Four of these hold up a round buffet warmer, so 12,000 a year. Measure from the table, under the unit's centre.

At the top, the leg is welded inside a hoop of 217 inner radius that runs from 201 to 251 above the table. On the front legs a flat plate lies over the end, its underside at 248. At the bottom, a tie plate rests on the four feet; it reaches 112 out from the centre in each leg's direction and needs at least 35 of overlap for its welds.

The lid's rim sweeps a sphere of radius 202 about a point 226 above the table, and the leg must stay outside it.

The full unit weighs 265 N. On an uneven table two legs may carry it all, 133 N each. The floor of the buffet gets wet and is wiped with detergent.

One bent strap does the whole job: upright, foot and weld lap. It is stainless 304 flat bar, 50 x 3 mm, cropped and bent once.

The upright's outer face stands 215.6 mm from the centre, because there both edges of a flat 50 mm strap touch the inside of the 217 mm hoop and can be welded. It ends at 248 mm, under the front plates, and laps the hoop by 47 mm.

The foot runs inward to 70 mm from the centre, which gives the tie plate 42 mm of overlap. The bend has a 25 mm inside radius. The foot therefore leaves the table 187.6 mm out, and the load comes down 26.5 mm further out: 133 x 26.5 / 75 = 47 MPa, well under the yield of about 205 MPa. The upright clears the lid's rim by about 11 mm.

CAD program (FreeCAD, mm):

```python
"""Leg."""

from math import sqrt

import FreeCAD as App
import Part
from FreeCAD import Vector

FRAME_T = 3
AXIS_Z = 226  # the lid's axis, through the centre of its sphere
BAND_R, BAND_H = 220, 50
BAND_IN = BAND_R - FRAME_T
LEG_W = 50
LEG_BEND_R = 25
LEG_TOE = 70
LEG_OUT = sqrt(BAND_IN**2 - (LEG_W / 2) ** 2)  # both edges touch the band
STAY_TOP = AXIS_Z + BAND_H / 2  # the shut lid lies on the three front stays
LEG_H = STAY_TOP - FRAME_T

bend_out = LEG_BEND_R + FRAME_T
bend_x = LEG_OUT - bend_out


def point(x, z):
    return Vector(x, -LEG_W / 2, z)


def bend(r):
    """Quarter arc about the bend's centre, from its lowest point to its outermost."""
    d = r * sqrt(0.5)
    return Part.Arc(
        point(bend_x, bend_out - r),
        point(bend_x + d, bend_out - d),
        point(bend_x + r, bend_out),
    ).toShape()


outside = Part.makePolygon([point(LEG_TOE, 0), point(bend_x, 0)])
end = Part.makePolygon([
    point(LEG_OUT, bend_out),
    point(LEG_OUT, LEG_H),
    point(LEG_OUT - FRAME_T, LEG_H),
    point(LEG_OUT - FRAME_T, bend_out),
])
toe = Part.makePolygon([
    point(bend_x, FRAME_T),
    point(LEG_TOE, FRAME_T),
    point(LEG_TOE, 0),
])
profile = Part.Wire(
    outside.Edges + [bend(bend_out)] + end.Edges + [bend(LEG_BEND_R)] + toe.Edges
)
leg = Part.Face(profile).extrude(Vector(0, LEG_W, 0))

result = leg
Part.show(result)
```
